Datum: x from the cabinet's middle, y rearward from the front panel's inner face, z up from the top of the frame's cross rails.

- Closes a machine cabinet below and carries two electrical cases.
- Rests on three cross rails, each 50 wide, with middles at y 128.5, 361 and 697.
- The frame's four legs, 50 square, have their inner faces at x ±420. They stand at y 0 to 50 and 672 to 722, from z -50 to well above the floor. The side rails run between them with the same inner faces, from z -50 to 0.
- The front legs' foot plates reach inward to x ±318, with their tops at z -50.
- Computer, 9.5 kg: M5 screws at x -378 and -162, y 163.5 and 303.5.
- Soldering supply, 19 kg: M5 screws at x -118 and 78, same y. Both cases are screwed down from above, with no access below.
- The front door's opening starts at z -36.5, and its lower hinge lug reaches down to z -43. The door's folded edge reaches y 20.5.
- No gap over 2 mm at the front. Dry indoor air.
- 60 a year.

A flat sheet at rail height would stand across the foot of the door opening. So the floor stops 38.5 mm behind the front panel, steps down 50 mm and runs forward to within 0.5 mm of the panel. The lower part passes 4.5 mm under the hinge lug, and the step clears the door's edge by 18 mm.

One laser-cut sheet with two folds does this without a seam. It is 838 mm wide, so it drops between the legs with 1 mm each side, and the stepped part comes down on the foot plates. It is welded to the cross rails.

The sheet is 2.66 mm thick. Between the first two rails it spans 182.5 mm. Even with the supply's 186 N at mid-span, the moment is 8.5 N m, and over the 196 mm between its screws the stress is about 37 MPa.

Eight 6.4 mm holes take pressed-in M5 nuts, since nobody can hold a nut underneath.

CAD program (build123d, mm):

```python
"""Floor. Its front steps down under the door and runs on to the front panel, so that the cabinet is shut below.

Here y 0 lies 323.48 behind the front panel's inner face, and z 0 is the floor's upper face, 2.66 above the top of the cross rails.
"""

import math
from build123d import *

def pair(half, middle=0):
    return (middle - half, middle + half)


def grid(firsts, seconds):
    return [(a, b) for a in firsts for b in seconds]


def span(ends):
    return max(ends) - min(ends)


SKIN = 1.52
BEND = 1.5
PLATE_BEND = 3.2
CLINCH_HOLE = {4: 5.4, 5: 6.4}
FRONT = -325
TUBE = 50
FLOOR_T, FLOOR_X, FLOOR_Y = 2.66, pair(419), (-285, 385)
COMPUTER_AT, COMPUTER = (-270, -90), (190, 320, 300)
SUPPLY_AT, SUPPLY = (-20, -90), (170, 320, 270)
WAYS = {"+x": (1, 0, 0), "-x": (-1, 0, 0), "+y": (0, 1, 0), "-y": (0, -1, 0), "+z": (0, 0, 1), "-z": (0, 0, -1)}
DOWN = (Align.CENTER, Align.CENTER, Align.MAX)
CUT = Mode.SUBTRACT


def point(axis, level, spot):
    """The point at that level along the axis; spot holds the other two coordinates, in x, y, z order."""
    k = "xyz".index(axis)
    return Vector(*spot[:k], level, *spot[k:2])


def on(face, level, spots=((0, 0),)):
    """Places on a face that looks along "+x", "-z" and so on; each has its z pointing out of the face."""
    across = (0, 1, 0) if face[1] == "x" else (1, 0, 0)
    return [Location(Plane(point(face[1], level, spot), across, WAYS[face])) for spot in spots]


def holes(places, d, depth):
    with Locations(*places):
        Cylinder(d / 2, depth, align=DOWN, mode=CUT)


def outline_face(corners, radii):
    face = Face(Wire.make_polygon(corners))
    for corner, radius in zip(corners, radii):
        if radius:
            face = face.fillet_2d(radius, [face.vertices().sort_by_distance(corner)[0]])
    return face


def slab(axis, levels, outline, mode=Mode.ADD):
    """An outline extruded along the axis between two levels; a corner's third number is its radius."""
    face = outline_face([point(axis, min(levels), p) for p in outline], [p[2] if len(p) > 2 else 0 for p in outline])
    extrude(face, span(levels), dir=WAYS["+" + axis], mode=mode)


def turn_at(a, b, c):
    """The angle by which a path turns left at b, in radians."""
    first, second = math.atan2(b[1] - a[1], b[0] - a[0]), math.atan2(c[1] - b[1], c[0] - b[0])
    return (second - first + math.pi) % math.tau - math.pi


def beside(path, by):
    """The path that runs parallel, so far to the left."""
    out = []
    for k, p in enumerate(path):
        a, b = (path[k - 1], p) if k else (p, path[1])
        half = turn_at(a, p, path[k + 1]) / 2 if 0 < k < len(path) - 1 else 0
        way = math.atan2(b[1] - a[1], b[0] - a[0]) + half + math.pi / 2
        out.append((p[0] + by * math.cos(way) / math.cos(half), p[1] + by * math.sin(way) / math.cos(half)))
    return out


def folded(path, t=SKIN, r=BEND):
    """The section of a folded sheet: one face follows the path, and the metal lies to its left."""
    turns = [0, *(turn_at(*path[k:k + 3]) for k in range(len(path) - 2)), 0]
    near = [(*p, turn and r + t * (turn > 0)) for p, turn in zip(path, turns)]
    far = [(*p, turn and r + t * (turn < 0)) for p, turn in zip(beside(path, t), turns)]
    return near + far[::-1]


def shifted(spots, by):
    return [(a + by[0], b + by[1]) for a, b in spots]


def case_feet(size):
    """The holes in the floor flanges of the computer and of the soldering supply."""
    return grid(pair(size[0] / 2 + 13), pair(size[1] / 2 - 90))


with BuildPart() as part:
    slab("x", FLOOR_X, folded([(FLOOR_Y[1], 0), (FLOOR_Y[0], 0), (FLOOR_Y[0], -TUBE), (FRONT + SKIN + 0.5, -TUBE)], FLOOR_T, PLATE_BEND))
    holes(on("+z", 0, shifted(case_feet(COMPUTER), COMPUTER_AT) + shifted(case_feet(SUPPLY), SUPPLY_AT)), CLINCH_HOLE[5], FLOOR_T)

result = part.part
```
